Design the cover that rounds off a helicopter's tail boom and encloses the tail gearbox. Datum: the tail rotor shaft's axis on the aircraft's centreline.

- The boom's end plate is 113 mm ahead. The boom there has a 95 mm radius, centred 155 mm below the datum. M6 threads sit 160 mm below at 48 mm either side, and 212 mm below on the centreline.
- The gearbox is 152 mm in diameter and 100 mm wide; plugs reach 92 mm up and 85 mm aft.
- To starboard, a flange of the gearbox's diameter reaches x 60, and its six screw heads, on a 139 mm circle, reach x 66. From the flange a housing tapers from 104 mm diameter at x 60 to 72 mm at x 90.
- To port, an actuator reaches x −154, up to 62 mm aft of the axis and 31 mm up or down beyond x −56.
- A tail light with an M10 stem faces aft at shaft height.

The cover comes off for oil checks. Salt air; five a year.

Both sides of the gearbox carry something that sticks out, so the cover has to slide on from behind. Each side therefore has a slot that is open at the front: 96 mm high to starboard, 80 mm high to port.

The body is 230 mm long. It starts 184 mm wide, close to the boom's width, and 360 mm high, which leaves room for the upper plug, and closes to a small rounded end with a 10.4 mm hole for the light.

Three screws hold it. Each sits at the bottom of a 20 mm column with a 14 mm bore that opens to the rear, so a long key reaches it from outside. The columns' feet stand 1 mm proud and seat on the end plate; the thin rim stays clear. PA12 creeps under a bare screw head, and a plain screw could then back out beside the tail rotor. So each M6 x 20 screw has a 12 mm washer, which the bore takes, and a locking patch, which holds at once after an oil check, where thread locker would need hours to cure. Past the column's 6 mm floor and the 1.6 mm washer, 12 mm of the screw reach into the end plate. Tightened to 2 N m beyond the patch's own drag, a screw pulls with about 1.7 kN. That is 21 MPa under the washer; the bare 10 mm head would press with 38 MPa on a plastic that fails at about 48. The PA12 still settles a little, but the patch also holds a screw that has lost its pull. A patch is good for about five refits; then the screw is replaced.

Long columns inside a closed shape would need a costly mould. At five a year it is sintered in PA12 and painted. The wall is 2.5 mm in the cross-section; square to the surface it is about 1.7 mm along the sloping underside and 1.3 mm near the tip, still above the 1 mm or so that sintering needs.

The part in CadQuery (millimetres):

```python
"""Tail fairing. Rounds off the boom's end and the tail gearbox, and slides on from behind.

X to starboard, y forward, z up. The brief's datum, the tail rotor shaft's axis on the centreline, lies at y -5320, z 1760.
"""

import math
import cadquery as cq

DRIVE_Z = 1760  # height of the tail rotor shaft
BOOM_END = -5207
FAIRING = ((-5208, 92, 1508, 1868), (-5260, 90, 1530, 1870), (-5320, 86, 1590, 1870), (-5380, 76, 1652, 1852), (-5420, 55, 1700, 1824), (-5438, 24, 1736, 1784))  # y, half width, keel and crown of the tail fairing
FAIRING_WALL, FAIRING_SCREWS, FAIRING_SLOTS = 2.5, ((48, 1600), (-48, 1600), (0, 1548)), ((-5368, 48), (-5386, 40))  # the slots' rear end and half height, starboard and port


def rods(d, places, start, end):
    """Rods along y at each of the places (x, z), from start back to end."""
    return cq.Workplane("XZ", origin=(0, start, 0)).pushPoints(places).circle(d / 2).extrude(start - end)


def fairing_body(wall=0.0):
    def full(v):
        return math.copysign(abs(v) ** 0.72, v)

    def rib(y, half, keel, crown):
        middle, high = (keel + crown) / 2, (crown - keel) / 2 - wall
        angles = [math.radians(30 * k) for k in range(12)]
        points = [cq.Vector((half - wall) * full(math.sin(a)), y, middle - high * full(math.cos(a))) for a in angles]
        return cq.Wire.assembleEdges([cq.Edge.makeSpline(points, periodic=True, parameters=list(range(13)))])

    ribs = [rib(y + wall * (k == len(FAIRING) - 1) + bool(wall) * (k == 0), *sizes) for k, (y, *sizes) in enumerate(FAIRING)]
    return cq.Workplane(obj=cq.Solid.makeLoft(ribs))


tip = FAIRING[-1][0]
inside = fairing_body(FAIRING_WALL).cut(rods(20, FAIRING_SCREWS, BOOM_END + 5, tip))

fairing = (
    fairing_body()
    .cut(inside)
    .union(rods(19, FAIRING_SCREWS, BOOM_END, BOOM_END - 3))
    .cut(rods(14, FAIRING_SCREWS, BOOM_END - 6, BOOM_END - 306))  # takes a 12 mm washer under each screw's head
    .cut(rods(6.6, FAIRING_SCREWS, BOOM_END, BOOM_END - 6))
)

for side, (end, half) in zip((1, -1), FAIRING_SLOTS):
    front = BOOM_END + 100
    slot = (
        cq.Workplane("XY")
        .box(110, front - end, 2 * half)
        .edges("|X")
        .fillet(half - 1 if side > 0 else 12)
        .translate((side * 95, (front + end) / 2, DRIVE_Z))
    )
    fairing = fairing.cut(slot)

fairing = fairing.cut(rods(10.4, [(0, DRIVE_Z)], tip + 10, tip))

result = fairing
```
